Please design the visible half of a toy car's wheel. The full wheel is 204 mm in diameter and 78 mm wide, and the halves meet on its middle plane. It should look like a sports car's alloy wheel.

Measured from that plane, outward:
- a bush with a 16 mm shank, 14 mm long, and a 22 mm flange; the flange seats at 14 mm
- outside it, a washer and an M10 locknut, 16 mm across flats, on an axle that ends at 33.7 mm; a socket spanner must reach the nut
- a snap-on cap with a 40 mm spigot seats at 34 mm; its two hooks grip behind a lip 5 mm deep

The hidden half brings five 3.9 × 13 mm tapping screws at 84 mm radius. Each is guided by a collar with an 8 mm bore that reaches 2 mm past the plane. Load is up to 620 N per wheel. Four per toy, 40,000 a year.

The nut must disappear under the cap yet stay within reach of a spanner. So the hub stops at 14 mm and a well about 39 mm wide rises round it to the cap's seat at 34.

The cap's lip is 40 mm across and 5 mm deep, with a shallow 0.6 mm undercut behind it. PP is flexible enough to be stripped off such an undercut, but only when the lip is free to spread by 0.6 mm all round. Here it isn't: the steel that shapes the face stands close round it, and the ten spokes run into it at its full height and would hold it even with that steel gone. So the mould needs no side slides, but the well needs a collapsible core: its centre pin draws back first, its segments close inward by more than 0.6 mm, clear of the undercut, and only then does the face's half draw off.

The face is dished to 26 mm, 13 mm inside the rim, and five pairs of spokes stand 8 mm proud of it. They give the alloy look and also stiffen the dish between hub and rim.

Five 7.8 mm bosses drop from behind the rim to the middle plane. Each has a 3.1 mm core for its screw and fits the other half's collar with 0.2 mm of play. The tyre carries 26 moulded tread blocks.

CAD program (CadQuery, mm):

```python
"""Wheel outer."""

import math
import cadquery as cq

SIDES = (1, -1)
WALL = 2.5
BOSS_D = 7.8
PILOT_D = 3.1
PILOT_DEEPEST = 33
POST_DRAFT = 0.6
BUSH_D = 16
BUSH_TAPER = 0.14
WHEEL_D, WHEEL_W, TREADS, NOTCH = 204, 78, 26, 3
HUB_OUT = 14
CAP_D = 40
CAP_SEAT = 34
CAP_LIP = 5
BEAD = 0.5
WHEEL_SCREW_R, WHEEL_SCREWS, SPOKES = 84, 5, 5
WHEEL_JOINTS = [(WHEEL_SCREW_R * math.cos(a), WHEEL_SCREW_R * math.sin(a), 0) for a in (2 * math.pi * k / WHEEL_SCREWS for k in range(WHEEL_SCREWS))]


def cone(z, length, d, draft):
    """A round pin from z upward; it widens from d by draft."""
    return cq.Solid.makeCone(d / 2, d / 2 + length * math.tan(math.radians(draft)), length, cq.Vector(0, 0, z))


def around(body, count, start=0.0):
    """Copies of a body, spread evenly about the Z axis; start is a share of the pitch."""
    return cq.Workplane().newObject([body.val().rotate((0, 0, 0), (0, 0, 1), 360 / count * (k + start)) for k in range(count)])


def at_joints(pin):
    """Copies of a pin at the wheel's screws."""
    return cq.Workplane().pushPoints(WHEEL_JOINTS).eachpoint(lambda loc: pin.moved(loc))


def tyre_half(outside, inside):
    """Half of a wheel, parted at z = 0; outside and inside: its dish between tyre and hub, as (radius, z)."""
    r, w, band = WHEEL_D / 2, WHEEL_W / 2, 11
    floor = r - 1.6
    half = (
        cq.Workplane("XZ")
        .polyline([(floor - WALL - 1.2, w - 8), (floor - WALL - 0.4, 0), (floor - 0.4, 0), (floor, band), (floor, band + NOTCH), (floor - 1, w - 8)])
        .radiusArc((floor - 9, w), -8.2)
        .polyline(
            [*outside, (BUSH_D / 2, HUB_OUT), (BUSH_D / 2 - BUSH_TAPER, 0), (10.4, 0), (11, HUB_OUT - WALL), *inside, (floor - 9, w - WALL)],
            includeCurrent=True,
        )
        .radiusArc((floor - WALL - 1.2, w - 8), 5.6)
        .close()
        .revolve(360, (0, 0, 0), (0, 1, 0))
    )
    return half.union(around(tread(r, w, band, floor), TREADS, 0.25))


def tread(r, w, band, floor):
    """A tread block, with a sipe at the shoulder and a notch toward the centre band."""
    pitch = 360 / TREADS

    def groove(z, half):
        top = half + w * math.tan(math.radians(0.8))
        return (
            cq.Workplane("YZ", origin=(r - 12, 0, 0))
            .polyline([(-half, z), (half, z), (top, z + w), (-top, z + w)])
            .close()
            .extrude(13)
        )

    one = (
        cq.Workplane("XZ")
        .polyline([(r - 6.4, w - 1.8), (floor - 4.2, w - 3.4), (floor - 2.2, w - 8), (floor - 1, band), (r, band), (r - 1.2, w - 8)])
        .radiusArc((r - 6.4, w - 1.8), -8)
        .close()
        .revolve(pitch, (0, 0, 0), (0, 1, 0))
        .rotate((0, 0, 0), (0, 0, 1), -pitch / 2)
    )
    for side in SIDES:
        one = one.cut(groove(0, 1.1).rotate((0, 0, 0), (0, 0, 1), side * pitch / 2))
    notch = cq.Workplane().box(13, 3, band + NOTCH, centered=(False, True, False)).translate((r - 12, 0, 0))
    return one.cut(groove(w - 16, 1)).cut(notch)


w, dish, cap = WHEEL_W / 2, 26, CAP_D / 2  # rim and spokes
outside = [(80, w), (78, w - 2), (75, w - 2), (71, dish), (cap + 3.2, dish), (cap + 2.8, CAP_SEAT), (cap, CAP_SEAT), (cap, CAP_SEAT - CAP_LIP), (cap + BEAD + 0.1, CAP_SEAT - CAP_LIP - BEAD), (cap - 0.6, HUB_OUT)]
inside = [(cap + 1.8, HUB_OUT - WALL), (cap + 2.4, dish - WALL), (73, dish - WALL), (77, w - 4.5), (79, w - 4.5), (81, w - WALL)]
spoke = [(cap + 1, 4), (76, 13), (76, 14.6), (cap + 1, 5.6)]  # at the top, w - 5
spoke_h = w - 5 - (dish - 1)
blades = (
    cq.Workplane("XY", origin=(0, 0, dish - 1))
    .polyline(spoke)
    .close()
    .offset2D(spoke_h * math.tan(math.radians(4)), "intersection")
    .extrude(spoke_h, taper=4)
    .intersect(cq.Workplane(obj=cone(0, w - 1, 2 * 63, 20)))
    .mirror("XZ", union=True)
)

result = (
    tyre_half(outside, inside)
    .union(around(blades, SPOKES))
    .union(at_joints(cone(0, w - 1, BOSS_D, POST_DRAFT)))
    .cut(at_joints(cone(-0.2, PILOT_DEEPEST + 0.2, PILOT_D, -POST_DRAFT)))
)
```
